Ten small blades steer an air conditioner's outflow sideways, set by a fingertip and staying where they are put. Each hangs from a 4 mm hole in the outlet's roof, which is 2.5 mm thick with 4 mm free above it. From that hole's centre, at the roof's underside, the outlet's floor lies 58 mm down at 11 mm toward the wall, and 34 down at 46. A flap sweeps to within 4 mm of the hole's axis on the room side. Five blades, 56 mm apart, are tied by a bar 2.5 mm thick, level with the roof. Its 4.2 mm holes lie 14 mm behind the pivots, each with a keyway of 2.0 x 6.9 mm turned 60 degrees from straight ahead. Stops allow 31 degrees each way. The air is cold and damp. 2,000,000 a year.

At two million a year the vane should need no screw, spring or second piece, so pivot, friction and catch are all in one PP moulding.

The blade is 1.6 mm thick, 36 mm long and 33 deep. It trails toward the wall and ends 2 mm ahead of the pivot, clear of the flap. Its lower edge rises toward the rear, as the floor does.

The pivot is a split pin. Its halves are set 0.15 mm outward, so they press on the hole and hold the blade by friction. Barbs stand another 0.3 mm out. The slit runs 7 mm down into the blade. The rear half is one with the blade and stays stiff, so the front half, 9.6 mm long, does the springing; closing by 0.9 mm strains it by 1.5 x 1.4 x 0.9 / 9.6² = 2%.

The second pin carries a lug of 1.6 x 6.5 mm, in line with the blade. It passes the bar's keyway only at 60 degrees, which the stops never allow in use.

The part in FreeCAD (millimetres):

```python
"""Vane."""

import FreeCAD as App
import Part
from FreeCAD import Vector

WALL = 2.5
PIVOT_D = 4
VANE_ARM = 14
VANE_LUG = (1.6, 6.5)
VANE_GRIP = 0.15
VANE_BARB = 0.3


def about(middle, half):
    return (middle - half, middle + half)


def turned(outline):
    """An outline in (r, z), revolved about z."""
    points = [Vector(x, 0, z) for x, z in outline]
    face = Part.Face(Part.makePolygon(points + points[:1]))
    return face.revolve(Vector(0, 0, 0), Vector(0, 0, 1), 360)


r, top = PIVOT_D / 2, WALL + 0.1
collar, root = [(r + 1, -2), (r + 1, -0.1)], -7
outline = [(-2, -1), (34, -1), (34, -18), (28, -28), (4, -34), (-2, -30)]
points = [Vector(-0.8, y, z) for y, z in outline]
vane = Part.Face(Part.makePolygon(points + points[:1])).extrude(Vector(1.6, 0, 0))
# Only the edges across the thickness have their middle at x = 0
corners = [
    e for e in vane.Edges if abs(e.CenterOfMass.x) < 0.1 and e.CenterOfMass.y > 0
]
vane = vane.makeFillet(4, corners)
# The pivot is a split pin with barbs, which springs against the hole in the outlet's roof
vane = vane.fuse(
    turned([(0, root - 2), (r, root - 2), (r + VANE_GRIP, -2), *collar, (0, -0.1)])
)
# Shank and barb have the hole's radius and are set outward, so that they pass when the halves close
for y in about(0, VANE_GRIP):
    vane = vane.fuse(Part.makeCylinder(r, top + 0.1, Vector(0, y, -0.1)))
barb = turned([(0, top), (r, top), (r - 0.9, top + 3), (0, top + 3)])
for y in about(0, VANE_GRIP + VANE_BARB):
    vane = vane.fuse(barb.translated(Vector(0, y, 0)))
vane = vane.cut(Part.makeBox(8, 1.4, 16, Vector(-4, -0.7, root)))
# The pin for the bar has a bayonet lug, which passes the bar's keyway only beyond the stops
pin = turned([(0, -2), *collar, (r, -0.1), (r, top), (0, top)])
vane = vane.fuse(pin.translated(Vector(0, VANE_ARM, 0)))
width, length = VANE_LUG
vane = vane.fuse(
    Part.makeBox(width, length, 1.6, Vector(-width / 2, VANE_ARM - length / 2, top))
)

result = vane.removeSplitter()
Part.show(result)
```
